- Needed: 60,000 a year, for a kitchen dispenser that holds a roll of foil.
- Job: closes the roll's bay, carries the sheet over its top and keeps the spindle down. A finger must open it with 15 N at most; a hand presses on it with 10 N.
- Datum: product centre, z 0 at the drawer floor, y along the roll (mm).
- Bay: x 19 to 77.5, y -192.4 to 172.8, in a ledge 2 thick with its top at z 36. The sheet comes out along the outer edge.
- Roll: 46 across, axis x 45, z 26.4. Its 13 mm journals lie at y -190.2 to -182.2 and 163.8 to 171.8.
- Hinge seats: for 7 mm pins at x 25, z 48.9, beyond both ends of the bay, long enough to slide 3.8 towards +y.
- Catches: a pocket in the near wall at x 51 to 61.5, up to z 46 and 3 deep; a notch in the ledge's edge at y 167.9 to 173.3, out to x 80.8.
- A cutter arm passes above z 54.5.
- Base, under the cover: a rest for each end cheek at x 66, z 33.3; a springy detent post that the near cheek clicks past, its ridge at x 74.9, y -189.8, up to z 32.7; four saddles along the hinge side at y -120, -48, 24 and 96, hollowed to a radius of 6.3 about the hinge.

The lid must be held down at both ends, yet open with one finger. It therefore slides 3.8 mm first, then swings. A tongue reaches 2.2 mm into the near wall, which leaves 1.6 mm of spare travel, and a nose at the far end hooks under the ledge until it meets the notch.

It is injection-moulded in ABS, 2 mm thick. The top is an arch of 44 mm radius, which clears the roll by about 1 mm and peaks at z 53.5. The outer lip is rounded to 0.9 mm, because the sheet is drawn round it.

A long thin arch bows easily, so a rib runs under its outer trough, with a skirt and four gussets along the hinge side. The hinge pins are moulded on and cored to 3.8 mm, which avoids a thick lump. A short rib and the far cheek pass 0.4 mm above the journals.

The finger window and the 0.4 mm grip ribs lie in the line of draw.

The part in FreeCAD (millimetres):

```python
"""Right cover. Its trough is shaped for a 13 mm roller, which lies only in the left cover, its mirror image."""

import math
import FreeCAD as App
import Part
from FreeCAD import Vector

LENGTH, WIDTH, HEIGHT = 409, 187, 61.8
WALL = 2
DRAFT = 1
RIB_DRAFT = 0.5
SIDE, END = WIDTH / 2, LENGTH / 2
SEAM = 24
LEDGE = 36
UNDER = LEDGE - WALL
BAY_NEAR = -192.4
BAY_FAR = 172.8
LAND_Z = 52
ROLLER_D = 13
ROLLER_Z = 45.3
SPINDLE = (45, 26.4)
JOURNAL_D = 13
BEAD, BEAD_R, DIP_R = (22.4, 50.8), 2.5, 10
ARCH, ARCH_R, TROUGH_R, COVER_X, LIP_R = (39, 9.5), 44, 6.7, 77, 0.9
WINDOW, WINDOW_SIZE, WINDOW_BULGE, WINDOW_R = (50.5, -157.5), 20, 0.8, 1.5
ARROW_BARS, ARROW_FROM, ARROW_TO, ARROW_TIP = (7.5, 5.5, 4), 13.5, 22.5, (2.6, 3)
PATCH_BARS, PATCH_Y = (4.5, 8, 9, 9, 8, 4.5), 159
GRIP_PITCH, GRIP_W, GRIP_H = 2.2, 1.1, 0.4
HINGE = (25, 48.9)
SHIFT = 3.8
COVER_FAR = BAY_FAR - SHIFT
CHEEK, RIB, KEEPER_LONG, GUSSET_LONG, GUSSET_Y = 1.5, 1.2, 5.1, 11, (-120, -48, 24, 96)
SKIRT_R = 5.9
STRINGER = (69.5, 33.2)  # the round lower edge of a rib that runs under the trough
PIN_D = 7
PIN_BORE = 3.8
PIN_NEAR = 6
PIN_FAR = 10
PIN_ROOT = 9
TONGUE_X, TONGUE_Z, TONGUE_LAND, CATCH, CATCH_PLAY = (52, 60), 45.5, 0.8, 2.2, 0.5
NOSE_X = 79.3
NOSE_H = 3
NOSE_LONG = 3
TOOTH_X = (70, 75.1)
CHEEK_Z, NOSE_Z = SPINDLE[1] + JOURNAL_D / 2 + 0.4, UNDER - CATCH_PLAY


def lean(height, angle=DRAFT):
    return height * math.tan(math.radians(angle))


def taper(a, b, z0, z1, angle=DRAFT):
    """A drafted outline, from a to b at z0, whose sides lean in toward z1."""
    step = lean(abs(z1 - z0), angle)
    return [(a, z0), (b, z0), (b - step, z1), (a + step, z1)]


def between(a, b):
    return taper(a, b, 0, HEIGHT, 0)


def front_point(x, z):
    """A point of the front views (x, z), at the far end."""
    return Vector(x, END, z)


def extrude_front(wire):
    """The solid of a front view, from the far end to the near end."""
    return Part.Face(wire).extrude(Vector(0, -LENGTH, 0))


def polygon(points):
    return Part.makePolygon([*points, points[0]])


def extrude_side(side):
    """The solid of a side view (y, z), a list of corners."""
    return Part.Face(polygon([Vector(0, y, z) for y, z in side])).extrude(Vector(SIDE, 0, 0))


def feature(front, side):
    """The solid that has the front view (x, z), a list of corners or an extruded view, and the side view (y, z), a list of corners."""
    if isinstance(front, list):
        front = extrude_front(polygon([front_point(x, z) for x, z in front]))
    return front.common(extrude_side(side))


def u_shape(centre, radius, z, angle=DRAFT):
    """A half circle on sides that spread toward z."""
    x, low = centre
    spread = radius + lean(z - low, angle)
    right, left = front_point(x + radius, low), front_point(x - radius, low)
    sides = Part.makePolygon([left, front_point(x - spread, z), front_point(x + spread, z), right])
    return extrude_front(Part.Wire([Part.Arc(right, front_point(x, low - radius), left).toShape(), *sides.Edges]))


def toward(a, b, distance):
    """The point at that distance from a on the way to b."""
    part = distance / math.dist(a, b)
    return (a[0] + part * (b[0] - a[0]), a[1] + part * (b[1] - a[1]))


def front_arc(centre, a, b):
    """The shorter arc about the centre from a to b, in the front view."""
    middle = toward(centre, ((a[0] + b[0]) / 2, (a[1] + b[1]) / 2), math.dist(centre, a))
    return Part.Arc(front_point(*a), front_point(*middle), front_point(*b)).toShape()


TROUGH_Z = ROLLER_Z - ROLLER_D / 2 + TROUGH_R
TROUGH = (ARCH[0] + math.sqrt((ARCH_R + TROUGH_R) ** 2 - (TROUGH_Z - ARCH[1]) ** 2), TROUGH_Z)
NOSE_ROOT, COVER_LOW = [(COVER_X + 0.1, LEDGE + 0.5), (COVER_X + 0.2, NOSE_Z)], NOSE_Z - NOSE_H
PINS = (BAY_NEAR, 1, PIN_NEAR), (COVER_FAR, -1, PIN_FAR)
COVER_ENDS = taper(BAY_NEAR - lean(UNDER - SEAM), COVER_FAR + lean(UNDER - SEAM), SEAM, HEIGHT)


def cover_view(inset, x, below):
    """Front view of the cover's top, or inset of its underside: bead, dip, arch and the roller's trough as far as x, closed by the corners below."""
    a, b, c = BEAD_R + DIP_R, ARCH_R + DIP_R, math.dist(BEAD, ARCH)
    angle = math.atan2(ARCH[1] - BEAD[1], ARCH[0] - BEAD[0]) + math.acos((a * a + c * c - b * b) / (2 * a * c))
    dip = (BEAD[0] + a * math.cos(angle), BEAD[1] + a * math.sin(angle))
    bead_r, arch_r, trough_r = BEAD_R - inset, ARCH_R - inset, TROUGH_R + inset
    lip = (x, TROUGH[1] - math.sqrt(trough_r ** 2 - (x - TROUGH[0]) ** 2))
    top = [
        (BEAD[0] - bead_r, BEAD[1]),
        toward(BEAD, dip, bead_r),
        toward(ARCH, dip, arch_r),
        toward(ARCH, TROUGH, arch_r),
        lip,
    ]
    arcs = [front_arc(*ends) for ends in zip((BEAD, dip, ARCH, TROUGH), top, top[1:])]
    lines = Part.makePolygon([front_point(*corner) for corner in (lip, *below, top[0])])
    view = extrude_front(Part.Wire(arcs + lines.Edges))
    middle = Vector(lip[0], 0, lip[1])
    edge = min(view.Edges, key=lambda edge: edge.CenterOfMass.distanceToPoint(middle))
    return view.makeFillet(LIP_R, [edge])


def underside():
    """The space under the sheet, in the front view, with the sheet's lower edge rounded."""
    lip = (COVER_X, TROUGH[1] - math.sqrt(TROUGH_R ** 2 - (COVER_X - TROUGH[0]) ** 2))
    root = NOSE_ROOT[0]
    fall = ((lip[0] - TROUGH[0]) * (root[0] - lip[0]) + (lip[1] - TROUGH[1]) * (root[1] - lip[1])) / math.dist(lip, root)
    edge = toward(lip, root, math.sqrt(fall ** 2 + (TROUGH_R + WALL) ** 2 - TROUGH_R ** 2) - fall)
    flat = toward(lip, root, 1.24)  # on the narrow flat between the two rounded edges of the sheet
    return cover_view(WALL, edge[0], [flat, (NOSE_X + 2, flat[1]), (NOSE_X + 2, SEAM), (BEAD[0] - 1.1, SEAM)])


def cheek_round():
    """What the rounding takes off the inner edge of the near cheek, beside the detent."""
    (x0, z0), (x1, z1) = (TOOTH_X[1], COVER_LOW), NOSE_ROOT[0]
    low, high = [Vector(x, BAY_NEAR + CHEEK + lean(z - UNDER), z) for x, z in ((x0, z0), (x1, z1))]
    along = (high - low).normalize()
    inward = Vector(0, 1, -lean(1)).normalize()
    outward = Vector(z1 - z0, 0, x0 - x1).normalize()
    radius = 0.4 * CHEEK
    corner = low - along * 3
    centre = corner - (inward + outward) * (radius / (1 + inward.dot(outward)))
    a, b = centre + inward * radius, centre + outward * radius
    middle = centre + (inward + outward).normalize() * radius
    lines = Part.makePolygon([b, b + outward, corner + inward + outward, a + inward, a])
    return Part.Face(Part.Wire([Part.Arc(a, middle, b).toShape(), *lines.Edges])).extrude(along * 12)


def slot(x, y, width):
    """The outline of a grip rib with round ends."""
    r = GRIP_W / 2
    left, right = x - width / 2 + r, x + width / 2 - r
    a, b = Vector(left, y - r, UNDER), Vector(right, y - r, UNDER)
    c, d = Vector(right, y + r, UNDER), Vector(left, y + r, UNDER)
    return Part.Wire([
        Part.makeLine(a, b),
        Part.Arc(b, Vector(right + r, y, UNDER), c).toShape(),
        Part.makeLine(c, d),
        Part.Arc(d, Vector(left - r, y, UNDER), a).toShape(),
    ])


def grips():
    """The ribs of the two arrows and of the thumb patch."""
    ribs = []
    x, y = WINDOW
    for way in (-1, 1):
        for k, width in enumerate(ARROW_BARS):
            ribs.append(slot(x, y + way * (ARROW_FROM + k * GRIP_PITCH), width))
        tip, base = y + way * ARROW_TO, y + way * (ARROW_TO - ARROW_TIP[1])
        ribs.append(polygon([
            Vector(x, tip, UNDER),
            Vector(x - ARROW_TIP[0] / 2, base, UNDER),
            Vector(x + ARROW_TIP[0] / 2, base, UNDER),
        ]))
    for k, width in enumerate(PATCH_BARS):
        ribs.append(slot(x, PATCH_Y + (k - (len(PATCH_BARS) - 1) / 2) * GRIP_PITCH, width))
    vault = Part.makeCylinder(ARCH_R + GRIP_H, LENGTH, front_point(*ARCH), Vector(0, -1, 0))
    up = Vector(0, 0, HEIGHT - UNDER)
    return Part.makeCompound([Part.Face(rib).extrude(up) for rib in ribs]).common(vault)


def from_cheek(y, way, reach):
    """Side view of what stands on the inside of the cheek at y; way points into the cover."""
    return [(y + way * s, z) for s, z in ((1, CHEEK_Z), (reach, CHEEK_Z), (reach + lean(HEIGHT - CHEEK_Z), HEIGHT), (1, HEIGHT))]


def pin_core(y, way):
    """The hollow in the hinge pin at that cheek."""
    return Part.makeCone(
        PIN_BORE / 2,
        PIN_BORE / 2 + lean(HEIGHT, RIB_DRAFT),
        HEIGHT,
        Vector(HINGE[0], y + way * (PIN_ROOT - WALL), HINGE[1]),
        Vector(0, -way, 0),
    )


def window_opening():
    """The window, a square with bulging sides and round corners, through the full height."""
    half = WINDOW_SIZE / 2
    bulge = half + WINDOW_BULGE
    side_r = (half ** 2 + WINDOW_BULGE ** 2) / (2 * WINDOW_BULGE)
    back = side_r - bulge  # from the middle of the window to the centre of a side's arc
    corner = (math.sqrt(2 * (side_r - WINDOW_R) ** 2 - back ** 2) - back) / 2
    x, y = toward((-back, 0), (corner, corner), side_r)
    tip = corner + WINDOW_R / math.sqrt(2)
    points = [(x, -y), (bulge, 0), (x, y), (tip, tip), (y, x)]
    edges = []
    for _ in range(4):
        a, b, c, d, e = [Vector(WINDOW[0] + px, WINDOW[1] + py, 0) for px, py in points]
        edges += [Part.Arc(a, b, c).toShape(), Part.Arc(c, d, e).toShape()]
        points = [(-py, px) for px, py in points]  # a quarter turn
    return Part.Face(Part.Wire(edges)).extrude(Vector(0, 0, HEIGHT))


def make_right_cover():
    spread = lean(UNDER - SEAM)
    skirt = [(HINGE[0] - SKIRT_R * math.sin(math.radians(angle)), HINGE[1] - SKIRT_R * math.cos(math.radians(angle)))
             for angle in (36, 47, 58)]  # round about the hinge
    cheek = [NOSE_ROOT[0], (TOOTH_X[1], COVER_LOW), (TOOTH_X[0], COVER_LOW), (TOOTH_X[0] - 1, CHEEK_Z),
             (SPINDLE[0] - 10, CHEEK_Z), (HINGE[0] + 5, skirt[0][1]), *skirt]
    gusset = [(BEAD[0] - 1, HINGE[1] - PIN_D / 2), (BEAD[0] + GUSSET_LONG, BEAD[1] + 0.8), (BEAD[0] - 1, BEAD[1] + 0.8)]

    cover = feature(cover_view(0, COVER_X, cheek), COVER_ENDS).fuse(grips())
    # this edge rides over the detent
    box = App.BoundBox(
        TOOTH_X[1] + 0.5, BAY_NEAR - 1, NOSE_Z - 0.5,
        TOOTH_X[1] + 1.5, BAY_NEAR + CHEEK + 1, NOSE_Z + 0.5,
    )
    cover = cover.makeFillet(0.4 * CHEEK, [edge for edge in cover.Edges if box.isInside(edge.CenterOfMass)])
    # and so does the inner edge of the same cheek
    inside = extrude_side(taper(BAY_NEAR + CHEEK - spread, COVER_FAR - CHEEK + spread, SEAM, HEIGHT)).fuse(cheek_round())
    cover = cover.cut(underside().common(inside)).removeSplitter()

    # the nose that hooks under the ledge at the far end, and the tongue that enters the block at the near end
    cover = cover.fuse(feature(
        [(TOOTH_X[1], COVER_LOW), (NOSE_X - 1, COVER_LOW), (NOSE_X, NOSE_Z - 1), (NOSE_X, NOSE_Z), *reversed(NOSE_ROOT),
         (COVER_X - 0.3, LEDGE + 2), (TOOTH_X[1] - 0.2, LEDGE + 2)],
        [(COVER_FAR - NOSE_LONG + y, z) for y, z in ((-0.5, HEIGHT), (0, NOSE_Z - 1), (0.9, COVER_LOW))] + COVER_ENDS[1:3],
    ))
    cover = cover.fuse(feature(
        taper(*TONGUE_X, CHEEK_Z, TONGUE_Z),
        [(BAY_NEAR + 1, CHEEK_Z), (BAY_NEAR + 0.1, CHEEK_Z), (BAY_NEAR - CATCH, TONGUE_Z - TONGUE_LAND),
         (BAY_NEAR - CATCH, TONGUE_Z), (BAY_NEAR + 1, TONGUE_Z)],
    ))
    cover = cover.fuse(feature(u_shape(STRINGER, RIB / 2, ROLLER_Z - 5.5), between(BAY_NEAR + 1, COVER_FAR - 1)))
    for y in GUSSET_Y:
        cover = cover.fuse(feature(gusset, between(y - RIB / 2, y + RIB / 2)))
    for y, way, length in PINS:  # at each end a hollow hinge pin on its root
        for front in (u_shape(HINGE, PIN_D / 2, gusset[1][1]), gusset):
            cover = cover.fuse(feature(front, from_cheek(y, way, PIN_ROOT)))
        pin = Part.makeCylinder(PIN_D / 2, length + 1, Vector(HINGE[0], y + way, HINGE[1]), Vector(0, -way, 0))
        cover = cover.fuse(pin).cut(pin_core(y, way))
    # this rib and the far cheek keep the spindle's journals in their cradles
    cover = cover.fuse(feature(
        taper(SPINDLE[0] - RIB / 2, SPINDLE[0] + RIB / 2, CHEEK_Z, LAND_Z, -RIB_DRAFT),
        from_cheek(BAY_NEAR, 1, KEEPER_LONG),
    ))

    return cover.cut(window_opening()).removeSplitter()


result = make_right_cover()
Part.show(result)
```
